A servo on a drone draws a locking pin through a short steel link. Each end of the link needs a pivot that stays free when its screw is fully tight.
- Link: stainless, 2 mm thick, with a 4.74 mm hole in each end.
- An M3 screw runs through each pivot. One end is tightened against a flat on the locking pin, the other between the servo's arm and a nut.
- At the locking pin the screw's head, 5.7 mm across, has to keep the link on; at the servo's arm the nut does, 5.5 mm across its flats.
- The link swings back and forth by up to 50° at each release, dry and outdoors, and leans slightly as it moves.
- The servo can pull with up to 98 N if the pin jams.
- Two in each aircraft, so 200 a year.

If the screw clamped the link itself, the pivot would bind. So a small sleeve takes the clamping force and the link turns round it. I turn it from C360 brass, which cuts cleanly at this size and runs dry on stainless steel.

Length is 2.4 mm against a 2 mm link, so 0.4 mm of end play remains with the screw tight. Outside it is 4.5 mm, which gives 0.24 mm in the link's hole; together these let the link lean without jamming. The 3.1 mm bore fits closely on the M3 screw and leaves a 0.7 mm wall.

A jammed pin puts up to 98 N on 4.5 × 2 mm, or about 11 MPa. The 5.7 mm head overlaps the link's hole by about 0.5 mm all round and the nut by almost 0.4 mm, so no extra washer is needed to keep the link on.

CAD program (CadQuery, mm):

```python
"""Link bush."""

import cadquery as cq

LINK_BUSH_D = 4.5
LINK_BUSH_FROM = 2.6
HORN_FACE = 5


def ring(outside, bore, length):
    """A sleeve along z."""
    return cq.Workplane("XY").circle(outside / 2).circle(bore / 2).extrude(length)


def make_link_bush():
    return ring(LINK_BUSH_D, 3.1, HORN_FACE - LINK_BUSH_FROM)


result = make_link_bush()
```
